Each wheel's swing arm rocks 4.5° either way on one pin. Two lugs, each 9.53 thick with a reamed 12 mm hole, stand 59 apart. Between them sits the arm, with a bronze bush in each side: 12.02 bore, 15 long with its flange, their centres 43 apart.

The case to design for is the robot at rest on two wheels across a slope: the pin carries 600 N across its middle. The damper presses 60 to one side of the arm's middle and the tyre is pushed sideways, which adds a tilting moment of 106 N m in the same plane. Wet soil and wash water get at it. It must go in from one side and come out again for service, with a 9 mm E-clip, 1.1 thick, at the far end. Forty a year.

The tilting moment rules here, not the weight. Between lug centres 68.5 apart it gives 106 / 0.0685 = 1,550 N, and with half the weight one lug bears 1,850 N. The nearest bush centre is 12.8 inside, so the pin bends with 23.6 N m. At 11.96 diameter that is 141 MPa. Stainless 303 yields from about 190 MPa, a margin of 1.35, and doesn't rust into its bushes.

The pin is turned from bar against the tailstock and parted off. A head 17 across and 3 thick stops it at one lug. The grip is 78.36: both lugs, the gap and 0.3 of play. There a groove 1.15 wide and 9 across takes the clip, outside the lugs where nothing bends. The shank is 0.04 under the lug holes, so it pushes in by hand, and the far end is tapered to find the second bush.

The model, in build123d:

```python
"""Pivot pin."""

from build123d import *

CUT = Mode.SUBTRACT
LUG_T = 9.53
LUG_GAP = 59


def turned(*profile):
    """A body of revolution about z from (diameter, z) points."""
    with BuildSketch(Plane.XZ) as section:
        Polygon(*[(d / 2, z) for d, z in profile], align=None)
    revolve(section.sketch, Axis.Z)


def groove(d, z0, z1, outer):
    with BuildSketch(Plane.XY.offset(z0)) as ring:
        Circle(outer / 2 + 1)
        Circle(d / 2, mode=CUT)
    extrude(ring.sketch, z1 - z0, mode=CUT)


PIVOT_GRIP = LUG_GAP + 2 * LUG_T + 0.3
PIVOT_PIN = [(10.5, -PIVOT_GRIP - 4), (11.96, -PIVOT_GRIP - 3), (11.96, 0), (17, 0), (17, 3)]
PIVOT_GROOVE = (9, -PIVOT_GRIP - 1.15, -PIVOT_GRIP)

with BuildPart() as pin:
    turned((0, PIVOT_PIN[0][1]), *PIVOT_PIN, (0, PIVOT_PIN[-1][1]))
    groove(*PIVOT_GROOVE, 12)

result = pin.part
```
